The screen of a pool cleaning robot keeps sand of 0.2 mm and coarser in the tray while 0.7 L/s flows up through it. A plastic frame is moulded over it, with the screen at the frame's underside. From the frame's centre: outer radius 156 mm, bore radius 57.8 mm, and four notches from outside, 36 mm wide, with round ends centred at 131 mm; the corners beside the notches have a radius of 14 mm. The frame's solid border is 11 mm wide along every edge, with bars 4 mm wide across the windows. A clogged screen may see 0.05 bar. It is rinsed by hand after each run; 50,000 a year.

A polyester weave with 180 µm openings holds back 0.2 mm sand and stands rinsing and chlorine. It is 0.3 mm thick and is cut in one stroke on a steel-rule die, notches and bore included.

The outline follows the frame, 3 mm inside every edge: 153 mm outer radius, 60.8 mm bore radius, notches 42 mm wide and corners of 11 mm. Those 3 mm let the plastic close round the cut edge, so no thread hangs out. The other 8 mm of the border grip the weave.

The water flows upward and presses the mesh against the bars above it. At 0.05 bar an outer window of about 25 cm² carries 13 N, which the border and bars share along all its sides. So the mesh needs no folds, hem or fixing holes.

The model, in FreeCAD:

```python
"""Filter mesh."""

import math
import FreeCAD as App
import Part
from FreeCAD import Vector

WHEEL_CIRCLE = 131
FILTER_R = 156
FILTER_BORE_R = 57.8
FILTER_BAND = 11
FILTER_NOTCH_R = 18
MESH_T = 0.3
MESH_INSET = 3


def filter_plan(inset):
    outer_r = FILTER_R - inset
    notch_r = FILTER_NOTCH_R + inset
    corner_r = FILTER_BAND + 3 - inset

    # centre of the rounding between a notch side and the rim
    cy = notch_r + corner_r
    cx = math.sqrt((outer_r - corner_r) ** 2 - cy ** 2)
    rim_angle = math.atan2(cy, cx)
    mid_angle = (rim_angle - math.pi / 2) / 2

    side_start = Vector(WHEEL_CIRCLE, notch_r, 0)
    side_end = Vector(cx, notch_r, 0)
    corner_mid = Vector(cx + corner_r * math.cos(mid_angle), cy + corner_r * math.sin(mid_angle), 0)
    rim_start = Vector(outer_r * math.cos(rim_angle), outer_r * math.sin(rim_angle), 0)
    rim_mid = Vector(outer_r * math.cos(math.pi / 4), outer_r * math.sin(math.pi / 4), 0)

    def swap(p):
        return Vector(p.y, p.x, 0)

    # one notch and the rim up to the next notch
    quarter = [
        Part.Arc(Vector(WHEEL_CIRCLE, -notch_r, 0), Vector(WHEEL_CIRCLE - notch_r, 0, 0), side_start).toShape(),
        Part.LineSegment(side_start, side_end).toShape(),
        Part.Arc(side_end, corner_mid, rim_start).toShape(),
        Part.Arc(rim_start, rim_mid, swap(rim_start)).toShape(),
        Part.Arc(swap(rim_start), swap(corner_mid), swap(side_end)).toShape(),
        Part.LineSegment(swap(side_end), swap(side_start)).toShape(),
    ]
    edges = [e.rotated(Vector(0, 0, 0), Vector(0, 0, 1), 90 * i) for i in range(4) for e in quarter]
    plan = Part.Face(Part.Wire(edges))
    bore = Part.Face(Part.Wire(Part.makeCircle(FILTER_BORE_R + inset)))
    return plan.cut(bore).Faces[0]


mesh = filter_plan(MESH_INSET).extrude(Vector(0, 0, MESH_T))

result = mesh
Part.show(result)
```
